A toy rover carries a communication dish on its mast head. A child spins it about its own axis and it stays as turned. It plugs onto a sprung peg that stands on that axis: 4.1 mm thick, reaching 6.25 mm in from the dish's back plane. The peg needs a 4.2 mm bore that opens at 45° from 4.85 mm depth, against which its bead stays sprung, and a 5.0 mm recess 1.0 mm deep at the back. It pulls the dish onto the head with about 14 N, on lands beside the peg. The front is what buyers see in the shop, so it should be glossy and free of sink marks. 100,000 a year.

The front decides the material: ABS from a polished cavity comes out glossy. The dish is injection moulded, 39.2 by 21 mm, curved to a 60 mm radius and 2.4 mm thick, with a shallow recess inside its border.

The peg needs 6.25 mm of depth, far more than the shell has. A 7.2 mm hub behind and a raised diamond in front, 20.2 by 9.6 mm, supply it. The hub's end face also takes the pull of the peg. From the front a 6.6 mm bore runs down to the peg's hole, so that the mould can form the lead-in on which the bead catches.

Diamond and shell together would be a thick lump that sinks. Two pockets from behind, 3.8 by 2.4 mm, core it out on each side of the hub.

The part in CadQuery (millimetres):

```python
"""Dish."""

import math
import cadquery as cq

PITCH = 12.7
LAYER = PITCH / 2
PLAY = 0.05  # each face stands this far inside its layer
THICK = LAYER - 2 * PLAY
RIM = 1.0
DRAFT = 1.0
HOLE_D = 4.2
RECESS_D, RECESS_DEPTH = 5.0, 1.0  # takes a peg's collar or bead
LEAD_IN = (RECESS_D - HOLE_D) / 2
DISH_D, DISH_H, DISH_R, DISH_T, DISH_BACK = 39.2, 21.0, 60.0, 2.4, 3.0
DISH_CORNER_R, DISH_BORDER, DISH_RECESS = 2.0, 1.5, 0.3
DIAMOND_L, DIAMOND_W, DIAMOND_TIP_W, DIAMOND_TOP, DIAMOND_FALL = 20.2, 10.0, 4.2, 9.2, 0.8
DISH_BORE_D, DIAMOND_EDGE_R = 6.6, 0.6
DISH_HUB_D, DISH_POCKET, DISH_POCKET_X, DISH_POCKET_TOP = 7.2, (3.8, 2.4), 6.7, 7.0


def turned(half_section):
    """A solid of revolution about Z, from (along, radius) corners."""
    points = [(half_section[0][0], 0), *half_section, (half_section[-1][0], 0)]
    return cq.Workplane("ZX").polyline(points).close().revolve(360, (0, 0), (1, 0))


def system_hole():
    """The system's hole about its middle: a bore with a recess and a 45 degree lead-in at each end."""
    floor = THICK / 2 - RECESS_DEPTH
    half = [(floor - LEAD_IN, HOLE_D / 2), (floor, RECESS_D / 2), (LAYER / 2, RECESS_D / 2)]
    return turned([(-z, r) for z, r in reversed(half)] + half)


def dish_outline(z, inset=0.0):
    """A circle with flat sides and rounded corners, drawn at height z."""
    r, h, corner = DISH_D / 2 - inset, DISH_H / 2 - inset, DISH_CORNER_R - inset
    # centre of a corner's arc, and the point where it meets the circle
    cy = h - corner
    cx = math.sqrt((r - corner) ** 2 - cy**2)
    tx, ty = cx * r / (r - corner), cy * r / (r - corner)
    return (
        cq.Workplane("XY", origin=(0, 0, z))
        .moveTo(-cx, h)
        .lineTo(cx, h)
        .tangentArcPoint((tx, ty), relative=False)
        .threePointArc((r, 0), (tx, -ty))
        .tangentArcPoint((cx, -h), relative=False)
        .lineTo(-cx, -h)
        .tangentArcPoint((-tx, -ty), relative=False)
        .threePointArc((-r, 0), (-tx, ty))
        .tangentArcPoint((-cx, h), relative=False)
        .close()
    )


def dish_hollow(floor):
    """The ball that gives the dish its curve, resting on z = floor."""
    return cq.Workplane("YZ", origin=(0, 0, floor + DISH_R)).sphere(DISH_R)


face = DISH_BACK + DISH_T
recess = dish_outline(0, DISH_BORDER).extrude(2 * DIAMOND_TOP).intersect(dish_hollow(face - DISH_RECESS))

x, y = DIAMOND_L / 2, DIAMOND_TIP_W / 2
rhomb = (
    cq.Sketch()
    .polygon([(-x, -y), (0, -DIAMOND_W / 2), (x, -y), (x, y), (0, DIAMOND_W / 2), (-x, y), (-x, -y)])
    .vertices(">Y or <Y")
    .fillet(DIAMOND_W / 2)
    .reset()
    .vertices(">X or <X")
    .fillet(1.5 * RIM)
    .reset()
)
fall = (
    cq.Workplane("XZ")
    .polyline([(DIAMOND_W / 2, DIAMOND_TOP), (x, DIAMOND_TOP - DIAMOND_FALL), (x, DIAMOND_TOP)])
    .close()
    .extrude(DIAMOND_W, both=True)
)
start = face - 2 * DISH_RECESS
diamond = (
    cq.Workplane("XY", origin=(0, 0, start))
    .placeSketch(rhomb)
    .extrude(DIAMOND_TOP - start, taper=2 * DRAFT)
    .cut(fall)
    .cut(fall.mirror("YZ"))
)


def on_crown(edge):
    """The edges around the diamond's top, without the two creases across it."""
    box = edge.BoundingBox()
    return box.zmin > DIAMOND_TOP - 2 * DIAMOND_FALL and (
        box.ymin * box.ymax > 0 or abs(edge.Center().x) > x - RIM
    )


diamond = diamond.edges().filter(on_crown).fillet(DIAMOND_EDGE_R)

hub = turned([(0, DISH_HUB_D / 2), (DISH_BACK + RIM, DISH_HUB_D / 2 + 2 * PLAY)])
pockets = (
    cq.Workplane("XY")
    .pushPoints([(DISH_POCKET_X, 0), (-DISH_POCKET_X, 0)])
    .slot2D(*DISH_POCKET)
    .extrude(DISH_POCKET_TOP, taper=DRAFT)
)
bore = cq.Workplane("XY", origin=(0, 0, THICK)).circle(DISH_BORE_D / 2).extrude(DIAMOND_TOP - THICK)

dish = (
    dish_outline(DISH_BACK)
    .extrude(2 * DIAMOND_TOP - DISH_BACK, taper=DRAFT)
    .intersect(dish_hollow(DISH_BACK))
    .cut(dish_hollow(face))
)
dish = (
    dish.faces("%SPHERE")
    .faces(">Z")
    .edges()
    .fillet(RIM / 2)
    .cut(recess)
    .union(diamond)
    .union(hub)
    .cut(pockets)
    .cut(system_hole().translate((0, 0, THICK / 2)))
    .cut(bore)
)

result = dish
```
